- Carries torque from a gear wheel inside a sealed case to a hub outside, which swings a roof through 118 degrees.
- Datum: the inner side of the outer bearing; positions run outward in mm.
- Bearings, 30 mm bore: 0 to 13 and -47 to -34.
- Wheel, 30 mm bore: -33 to -3.
- Lip seal on 30 mm: 17 to 24.
- Hub, 25 mm bore: 25 to 61.5; it must come off for service. The seal is fitted over the hub end.
- A ring magnet, 22 by 12 by 4 mm, sits on the inner end.
- A 4 mm cable runs along the axis and twists with the swing.
- A rubber plug for a 12 mm bore, with a way for the cable, sits at 44 to 54 and keeps rain out of the shaft.
- Torque: 130 N m, both ways. Tooth force 2,060 N.
- Outer end exposed to rain.
- 2,000 a year.

Rain reaches the hub end and a lip runs on the surface, so I choose 420 stainless, bought quenched and tempered. It is turned from bar, and the two 30 mm lengths for bearings, wheel and seal are ground between centres.

A 36 mm collar, 3 mm wide, separates wheel and outer bearing and locates both. Outside the seal the shaft drops to 25 mm. A short taper leads the seal's lip on, from 30 mm at position 22.5 to 27.5 mm at 25. A 30 mm shaft wants a lead-in down to 27.5 mm: a taper that ended at 28.6 mm would be 1.1 mm too wide there, and the lip could catch and tear on its edge. The slope is 27 degrees, and still leaves the hub a shoulder 1.25 mm high.

The cable needs a bore; 12 mm leaves it room to twist. The bore weakens the hub end, where two opposite keyseats leave a core of 17 mm. Counting only that core, 130 N m gives about 180 MPa in shear, which tempered steel carries.

Two keys at each joint halve the load on each flank: roughly 70 MPa if they share evenly. A groove beyond the hub takes a circlip, so the hub comes off with pliers.

CAD program (CadQuery, mm):

```python
"""Output shaft. Z runs outward; z = 0 lies 16 mm outward of the brief's datum, so a position in the brief is z + 16."""

import cadquery as cq

HUB_Z = 9
CLIP_Z = 45.5
SHAFT_KEYS = [(8, 7, 28, -34, 11), (8, 7, 32, 27, 8.5)]  # DIN 6885, two opposite each other at wheel and hub: width, height, length, z, floor
SHAFT = [(6, -67), (14.5, -67), (15.005, -66), (15.005, -19), (18, -19), (18, -16), (15.005, -16), (15.005, 6.5), (13.75, HUB_Z), (12.49, HUB_Z),
         (12.49, CLIP_Z), (11.95, CLIP_Z), (11.95, CLIP_Z + 1.3), (12.49, CLIP_Z + 1.3), (12.49, 48.5), (11.99, 49), (6, 49)]  # the taper that ends at HUB_Z leads the seal's lip on
OPPOSITE = [0, 180]


def turned(points):
    return cq.Workplane("XZ").polyline(points).close().revolve(360, (0, 0, 0), (0, 1, 0))


def key(width, height, length, z, floor):
    return cq.Workplane("YZ", origin=(floor, 0, z)).slot2D(length, width, 90).extrude(height)


shaft = turned(SHAFT)
for size in SHAFT_KEYS:
    for angle in OPPOSITE:
        shaft = shaft.cut(key(*size).rotate((0, 0, 0), (0, 0, 1), angle))

result = shaft
```
